Behind a sheet-metal cover, a robot's elbow housing has a large service opening. A motor inside breathes through a filter in the cover, so air must not slip in round the edge and bring paper dust with it. This part closes that edge.

- Opening in the flat housing face: 168 × 135 mm, corner radius 14 mm.
- Cover: inside width 214 mm, height 153 mm, centred on the opening. Its side bends have an inside radius of 2 mm.
- Once screwed on at its sides, the cover's inner face stands 4 mm off the housing.
- The cover is 2 mm aluminium and must not bow under the seal's pressure.
- It comes off for service and goes back on with the same seal.

Needed: 200 a year.

A gap of 4 mm under a thin cover calls for a soft seal. Solid rubber would need enough force to bow the 2 mm sheet between its screws, so I use foam. It must be a closed-cell one of a soft grade, such as EPDM sponge: open cells would still let air through at this squeeze, and a foam that stays flat would not seal again after service.

It is 6 mm thick and is squeezed to 4, by a third. That takes up unevenness in the painted faces.

The opening is cut to the housing's own, 168 × 135 mm with 14 mm corners, so no foam hangs into it. Outside, the frame is 206 × 153 mm. It stops 4 mm short of the cover's sides and so lies flat beside the 2 mm bends. This leaves 19 mm of foam at the sides and 9 mm above and below, where the cover itself ends.

The frame is one flat piece without joints at the corners. It is cut from sheet and glued to the cover, so both come off together.

The model, in CadQuery:

```python
"""Elbow gasket. Foam, drawn before the cover squeezes it by a third.

The origin lies 207.5 mm below the middle of the opening; y points up, and z = 0 is the face glued to the cover.
"""

import cadquery as cq


def both(v, about=0):
    return (about - v, about + v)


def oblong(xs, ys, height, r):
    """A block on z = 0 with its upright edges rounded by r."""
    return (
        cq.Workplane("XY", origin=(xs[0], ys[0], 0))
        .box(xs[1] - xs[0], ys[1] - ys[0], height, centered=False)
        .edges("|Z")
        .fillet(r)
    )


ELBOW_HALF = 108
ELBOW_WINDOW = (both(84), (140, 275))
COVER_HALF = ELBOW_HALF - 1
COVER_Z = (131, 284)
GASKET_T = 6

gasket = oblong(both(COVER_HALF - 4), COVER_Z, GASKET_T, 3)
gasket = gasket.cut(oblong(*ELBOW_WINDOW, GASKET_T, 14))

result = gasket
```
